Lower half of the trainer's hand controller, please. It lies on the table beside the patient. Datum: the middle of the controller at table height.

The upper half meets it 22 mm up, with an outline of 150 x 96 and 16 mm corners, and a recess that starts 1.1 inside the outline and reaches 2.1 above the seam. Its rim stays 0.8 clear of the seam, as a shadow line. Its screw bosses, for 2.9 mm tapping screws, end at the seam at (±62, ±36). It also carries the circuit board, whose underside lies 1.6 below the seam. Five keys in a row, centred on (9, -33), are pressed down onto that board. The stop switch hangs to 7 above the table at (-55, 8).

Two sockets go through the right-hand end, 13 up: a 12 mm one at y = -18, with a flat 5.3 from its axis that must keep it from turning, and an 8 mm one at y = 20. Bought feet are 10 across and 1.5 thick. 600 a year; moulds without slides.

A drafted tray in PC-ABS, with 2.5 mm walls, moulds in one straight pull. The socket holes face sideways and would need slides, so they are drilled afterwards. The larger is drilled undersize and broached out to 12.2 mm all but a flat, which stops its socket from turning as the plug's ring is tightened.

Four hollow bosses rise to the seam and meet those of the upper half. Each screw's head sits deep inside, under a 2.5 mm web, so 9.5 mm screws reach the upper half from below.

The board hangs from the upper half and would bow under the keys. A small cross of ribs stands up from the floor at the middle of the row and touches the board's underside there. The four ends of the cross are 17 mm tall, and would drag in the mould if they stood upright. So each end has 0.5 degrees of draft, like the flanks, which makes the arms 3.15 mm long at the floor and 3 at the board.

A lip, 2 mm high and 1.3 thick, laps the seam with 0.1 mm of play. Four sockets, 0.5 mm deep, place the feet.

The model, in build123d:

```python
"""Controller base; z = 0 is the seam, 22 above the table."""

import functools
import math
from build123d import *

CLEAR = {2: 2.2, 3: 3.4, 4: 4.5, 5: 5.5}
WALL, DRAFT, BOSS_DRAFT, RIB, ROOT_R = 2.5, 1.5, 0.5, 1.4, 0.8
LIP_H = 2
LIP_INSET = 1.2
FOOT_D, FOOT_H, FOOT_SINK = 10, 1.5, 0.5
BASE_Z = FOOT_H - FOOT_SINK
BOARD_T = 1.6
CTL_L = 150
CTL_W = 96
CTL_CORNER = 16
CTL_EDGE = 5
CTL_SEAM_Z = 22
CTL_SCREWS, CTL_FEET = ([(sx * x, sy * y) for sx in (1, -1) for sy in (1, -1)] for x, y in ((62, 36), (48, 34)))
CTL_WELL_D = 6.2
CTL_WELL_BOSS_D = 9.4
CTL_BOARD_X = 9
KEY_Y = -33
SOCKET_Z, CORD_SOCKET_Y, JACK_Y, CORD_SOCKET_D, JACK_D, PANEL_PLAY = 13, -18, 20, 12, 8, 0.2
CORD_SOCKET_FLAT = 5.3
UP = (Align.CENTER, Align.CENTER, Align.MIN)


def tan(angle):
    return math.tan(math.radians(angle))


def half_section(*points):
    """The section of a turned piece, from (radius, height) corners."""
    with BuildSketch(Plane.XZ) as sketch:
        Polygon(*points, align=None)
    return sketch.sketch


def taper(d, height, slope=BOSS_DRAFT):
    """A drafted boss or core pin, d across at its tip on z = 0; its root lies height above or below."""
    root = d / 2 + abs(height) * tan(slope)
    with BuildPart() as pin:
        revolve(half_section((0, 0), (d / 2, 0), (root, height), (0, height)))
    return pin.part


def moulded_boss(d, height):
    """A drafted boss, d across at its tip on z = 0, that blends into a wall at that height above or below."""
    root, beyond = d / 2 + abs(height) * tan(BOSS_DRAFT), height + math.copysign(1, height)
    with BuildPart() as boss:
        with BuildSketch(Plane.XZ) as section:
            Polygon((0, 0), (d / 2, 0), (root, height), (root + 2 * ROOT_R, height), (root + 2 * ROOT_R, beyond), (0, beyond), align=None)
            fillet([v for v in section.vertices() if math.dist((v.X, v.Y), (root, height)) < 0.01], ROOT_R)
        revolve()
    return boss.part


def rib(length, height):
    """A rib along +x, with its crest on z = 0; its flanks and its free end are drafted."""
    spread = abs(height) * tan(BOSS_DRAFT)
    with BuildPart() as web:
        with BuildSketch(Plane.YZ):
            root = RIB / 2 + spread
            Polygon((-RIB / 2, 0), (RIB / 2, 0), (root, height), (-root, height), align=None)
        extrude(amount=2 * length)
        with BuildSketch(Plane.XZ):  # what lies beyond the sloping end
            Polygon((length, 0), (length + spread, height), (3 * length, height), (3 * length, 0), align=None)
        extrude(amount=RIB, both=True, mode=Mode.SUBTRACT)
    return web.part


def flatted(d, low, high, plane=Plane.XY, turn=0):
    """A round of diameter d, cut to low and high along its x."""
    with BuildSketch(plane) as sketch:
        Circle(d / 2)
        with Locations(Rot(0, 0, turn) * Pos((low + high) / 2, 0)):
            Rectangle(high - low, 2 * d, mode=Mode.INTERSECT)
    return sketch.sketch


def controller_plan(inset):
    with BuildSketch() as sketch:
        RectangleRounded(CTL_L - 2 * inset, CTL_W - 2 * inset, CTL_CORNER - inset)
    return sketch.sketch


def tub(plan, inset, depth, edge):
    """A drafted, round-edged block from the seam on z = 0 to depth above or below it, less a wall of inset."""
    way = math.copysign(1, depth)
    with BuildPart() as block:
        extrude(plan(inset), amount=abs(depth) - inset, dir=(0, 0, way), taper=DRAFT)
        fillet(block.edges().group_by(Axis.Z)[-1 if way > 0 else 0], edge - inset)
    return block.part


def lip(plan):
    with BuildPart() as rim:
        extrude(plan(LIP_INSET), amount=LIP_H, dir=(0, 0, 1))
        extrude(plan(WALL), amount=LIP_H, dir=(0, 0, 1), mode=Mode.SUBTRACT)
    return rim.part


CTL_FLOOR = BASE_Z - CTL_SEAM_Z
KEYS_AT = (CTL_BOARD_X, KEY_Y)
CORD_SOCKET, JACK = (Location((CTL_L / 2 - (CTL_SEAM_Z - SOCKET_Z) * tan(DRAFT), y, SOCKET_Z - CTL_SEAM_Z), (0, 90 + DRAFT, 0)) for y in (CORD_SOCKET_Y, JACK_Y))


@functools.cache
def controller_base_room():
    with BuildPart() as room:
        add(tub(controller_plan, WALL, CTL_FLOOR, CTL_EDGE))
        with Locations(CTL_SCREWS):
            add(moulded_boss(CTL_WELL_BOSS_D, CTL_FLOOR + WALL), mode=Mode.SUBTRACT)
        with Locations([Location((*KEYS_AT, -BOARD_T), turn) for turn in (0, 90, 180, 270)]):  # a cross of ribs backs the board under the keys
            add(rib(3, CTL_FLOOR + BOARD_T), mode=Mode.SUBTRACT)
    return room.part


@functools.cache
def controller_base_openings():
    with BuildPart() as holes:
        with Locations([(x, y, -WALL) for x, y in CTL_SCREWS]):
            add(taper(CTL_WELL_D, CTL_FLOOR + WALL))
            Cylinder(CLEAR[3] / 2, WALL, align=UP)
        with Locations([(x, y, CTL_FLOOR) for x, y in CTL_FEET]):
            Cylinder(FOOT_D / 2 + 0.25, FOOT_SINK, align=UP)
    return holes.part


@functools.cache
def controller_base_moulding():
    with BuildPart() as shell:
        add(tub(controller_plan, 0, CTL_FLOOR, CTL_EDGE))
        add(controller_base_room(), mode=Mode.SUBTRACT)
        add(lip(controller_plan))
        add(controller_base_openings(), mode=Mode.SUBTRACT)
    return shell.part


with BuildPart() as shell:
    add(controller_base_moulding())
    extrude(CORD_SOCKET * flatted(CORD_SOCKET_D + PANEL_PLAY, -CORD_SOCKET_D, CORD_SOCKET_FLAT + PANEL_PLAY / 2), amount=WALL + 0.5, both=True, mode=Mode.SUBTRACT)  # for a GX12 socket
    with Locations(JACK):  # for a 5.5 x 2.1 jack
        Cylinder((JACK_D + PANEL_PLAY) / 2, 2 * WALL + 1, mode=Mode.SUBTRACT)

result = shell.part
```
